Furnace debris and loose screws fall down the inlet pipe of a vacuum pump, where they would score the bore. A screen in the inlet port has to catch them.
- It lies in a 37 mm bore on a flat ledge, where the bore narrows to 34 mm.
- It must stop anything that a 3 mm round hole would stop.
- At least 500 mm² must stay open to the gas.
- The user lifts it out, rinses it in solvent and drops it back, either way up.
- It sees vacuum, oil vapour and damp air, and carries only its own weight and the drag of the gas.
- One per pump, 600 a year.

Open area decides the pattern. Hexagonal holes in a honeycomb leave bars of even width, so more of the disc is open than with round holes at the same spacing. With 2.5 mm across the flats and a 3 mm pitch the bars are 0.5 mm. There is room for 109 holes: 109 × 5.41 mm² = 590 mm², about 65% of the 34 mm way.

I cut it by laser from 0.5 mm stainless 304, which needs no plating under vacuum and survives the rinsing. Woven mesh would need a rim to stop it fraying; this is one flat piece with a plain border.

At 36.6 mm across it drops into the bore with 0.2 mm all round and can't slip past the ledge. Both faces are alike, so it can't go in wrongly.

The model, in CadQuery:

```python
"""Inlet screen."""

import math
import cadquery as cq

NECK_BORE = 37
THROAT_D = 34
SCREEN_T = 0.5
SCREEN_HOLE = 2.5
SCREEN_PITCH = 3
SCREEN_HOLES = [p for i in range(-6, 7) for j in range(-6, 7)
                if math.hypot(*(p := (SCREEN_PITCH * (i + j / 2), SCREEN_PITCH * j * math.sqrt(3) / 2))) < THROAT_D / 2 - 0.5]

corner_r = SCREEN_HOLE / 2 / math.cos(math.radians(30))
hexagon = (
    cq.Workplane("XY")
    .polyline([(corner_r * math.cos(math.radians(a)), corner_r * math.sin(math.radians(a)))
               for a in range(30, 390, 60)])
    .close()
    .extrude(SCREEN_T)
    .val()
)

screen = (
    cq.Workplane("XY")
    .circle(NECK_BORE / 2 - 0.2)
    .extrude(SCREEN_T)
    .pushPoints(SCREEN_HOLES)
    .eachpoint(lambda loc: hexagon.moved(loc), combine="cut")
)

result = screen
```
